Upper jaw of a quadcopter's arm clamp, and floor for its electronics. Positions in mm from the controller's centre, x forward.

- M2 press-in nuts, flush on top, at (±12.75, ±12.75), (15.67, ±18.56), (-17.03, ±17.65). Flange 4.4 x 0.6, shank 2.9 x 1.3, teeth 3.2 across.
- M2 screws at (±10, ±10).
- M2.5 screws at (20.7, ±12.3), (-21.25, ±10.5), (-62.5, ±10).
- Video unit centred at x = -41: M1.6 on a 25.5 square, M2 on a 20 square.
- Under it, flush on top, a heat sink. Its 0.85 thick flange needs a six-sided seat 23.8 long and 13.5 wide with 12 flats, measured to sharp corners and then rounded to 1.2 (23.0 over the tips), and 0.15 of glue beneath. Its body needs an opening 1.2 smaller all round.

Arms leave the inner nuts at 63.3 and 131.1 degrees from the nose and need support for 11 mm. Each brings up to 342 N mm. 500 a year; no carbon fibre.

The nuts and the heat sink have to end flush, so the plate's thickness is shared out in steps. I take 2 mm phenolic laminate, which is light and insulates the boards, and rout it from sheet.

Each nut gets a seat 4.5 mm wide and 0.6 mm deep, which leaves 1.4 mm of laminate under the flange for the screw to pull against. The hole is 3 mm: the 2.9 mm shank drops in without spreading the layers, and only the teeth cut in, by 0.1 mm.

The heat sink's seat is 1 mm deep, for the flange and its glue. That leaves a ledge 1 mm thick and 1.2 mm wide. It is thin, so the sink must not stand proud, or the video unit's screws would bend the plate over it.

Towards the arms the edge runs square to each of them, 11 mm out from the inner nuts. Between the arms it draws in, and vents lighten the middle and the tail.

CAD program (build123d, mm):

```python
"""Rear plate. Upper jaw of the arm clamp, and floor of the controller and video bays."""

import math
from build123d import *

PLATE_T = 2
EDGE_CHAMFER = 0.3
CORNER_R = 1.2
WINDOW_R = 1.1
M16_CLEAR = 1.8
M2_CLEAR = 2.2
M25_CLEAR = 2.7
FRONT_MOTOR_X = 38.5
REAR_MOTOR_X = FRONT_MOTOR_X - 96
MOTOR_Y = 64
WIDE_PATTERN = 25.5
NARROW_PATTERN = 20
VIDEO_X = -41
STUD = WIDE_PATTERN / 2
MID_POST = (-21.25, 10.5)
REAR_POST = (-62.5, 10)
FRONT_ARM_ANGLE = math.degrees(math.atan2(MOTOR_Y - STUD, FRONT_MOTOR_X - STUD))
REAR_ARM_ANGLE = math.degrees(math.atan2(MOTOR_Y - STUD, REAR_MOTOR_X + STUD))
CLAMP_PITCH = 6.5
CLAMP_EDGE = [(22.2, 20.6), (13.6, 24.9), (7, 16.4, 2), (-4.6, 16.4, 2), (-15.6, 25), (-24.4, 17.3)]
REAR_PLATE_EDGE = [(15, 6), (19, 9.5), (23.3, 9.5), (23.3, 14.6), (20.7, 16.3), *CLAMP_EDGE, (-26.5, 14.8), (-30.8, 14.8),
                   (-32.8, 13.1), (-49.2, 13.1), (-51.2, 14.8), (-57, 14.8), (-65.6, 12, 2), (-65.6, 7.8), (-62.8, 5.8)]
STACK_VENTS = [[(-9.6, 5.1), (-7.5, 2.5), (-0.2, 2.5), (0.1, 4.5), (-5, 9.9)],
               [(5, 2.5), (11.2, 2.5), (11.7, 5.3), (6.3, 7.8), (5, 5)]]
TAIL_VENT = [(-58.8, 6.8), (-57.3, 1.6), (-55.2, 1.3), (-51.8, 5.2), (-55, 8.6)]
NUT_FLANGE_H = 0.6
NUT_HOLE_D = 3
NUT_SEAT_D, NUT_SEAT_H = 4.5, NUT_FLANGE_H
SINK_L, SINK_FLAT, SINK_W = 23.8, 12, 13.5
SINK_LEDGE, SINK_REBATE = 1.2, 1
CAMERA_W = 20  # flight camera, held between two cage sides whose legs are screwed to this plate
INSERT_PROUD = 0.2  # gap between the camera and each cage side
CAGE_T = 4.2
CAGE_Y = (CAMERA_W + CAGE_T) / 2 + INSERT_PROUD
LEG_SCREW_X = 20.7


def mirrored(corners):
    """The same corners on the right side, in the opposite order."""
    return [(x, -y, *radius) for x, y, *radius in reversed(corners)]


def both_sides(*points):
    return [(x, side * y) for x, y in points for side in (1, -1)]


def square(pitch, x=0):
    return both_sides((x + pitch / 2, pitch / 2), (x - pitch / 2, pitch / 2))


def polar(centre, radius, angle):
    return (centre[0] + radius * math.cos(math.radians(angle)), centre[1] + radius * math.sin(math.radians(angle)))


def rounded(corners, radius=CORNER_R):
    """A sketch through the corners, each rounded by its own radius or by the general one."""
    points = [corner[:2] for corner in corners]
    area = sum(x0 * y1 - x1 * y0 for (x0, y0), (x1, y1) in zip(points, points[1:] + points[:1]))
    with BuildSketch() as sketch:
        Polygon(*(points if area > 0 else points[::-1]), align=None)
        for x, y, *own in corners:
            if r := own[0] if own else radius:
                fillet(sketch.vertices().sort_by_distance((x, y, 0))[0], r)
    return sketch.sketch


def symmetric(half, radius=CORNER_R):
    return rounded(half + mirrored(half), radius)


def window_pairs(*windows):
    return [rounded(corners, WINDOW_R) for window in windows for corners in (window, mirrored(window))]


def rim(part, end):
    """The outer edges of a flat piece's lower (0) or upper (-1) face."""
    return part.faces().sort_by(Axis.Z)[end].outer_wire().edges()


def both_rims(part):
    return rim(part, 0) + rim(part, -1)


STUDS = square(WIDE_PATTERN)
CLAMP_SCREWS = both_sides(polar((STUD, STUD), CLAMP_PITCH, FRONT_ARM_ANGLE), polar((-STUD, STUD), CLAMP_PITCH, REAR_ARM_ANGLE))
LEG_SCREW = (LEG_SCREW_X, CAGE_Y)
SANDWICH_SCREWS = both_sides(MID_POST, LEG_SCREW)


def sink_outline(inset=0):
    """The six-sided rebate, or a smaller outline inside it."""
    flat = [(SINK_FLAT / 2, SINK_W / 2), (-SINK_FLAT / 2, SINK_W / 2)]
    with BuildSketch() as outline:
        Polygon((SINK_L / 2, 0), *flat, (-SINK_L / 2, 0), *mirrored(flat), align=None)
        if inset:
            offset(amount=-inset, kind=Kind.INTERSECTION)
        fillet(outline.vertices(), CORNER_R)
    return outline.sketch


with BuildPart() as plate:
    with BuildSketch():
        add(symmetric(REAR_PLATE_EDGE))
        add(window_pairs(*STACK_VENTS, TAIL_VENT), mode=Mode.SUBTRACT)
        with Locations((VIDEO_X, 0)):
            add(sink_outline(SINK_LEDGE), mode=Mode.SUBTRACT)
    extrude(amount=PLATE_T)
    chamfer(both_rims(plate), EDGE_CHAMFER)
    extrude(Pos(VIDEO_X, 0, PLATE_T) * sink_outline(), -SINK_REBATE, mode=Mode.SUBTRACT)
    with Locations(*[(x, y, PLATE_T) for x, y in STUDS + CLAMP_SCREWS]):
        CounterBoreHole(NUT_HOLE_D / 2, NUT_SEAT_D / 2, NUT_SEAT_H)
    with Locations(*square(NARROW_PATTERN), *square(NARROW_PATTERN, VIDEO_X)):
        Hole(M2_CLEAR / 2)
    with Locations(*square(WIDE_PATTERN, VIDEO_X)):
        Hole(M16_CLEAR / 2)
    with Locations(*SANDWICH_SCREWS, *both_sides(REAR_POST)):
        Hole(M25_CLEAR / 2)

result = plate.part
```
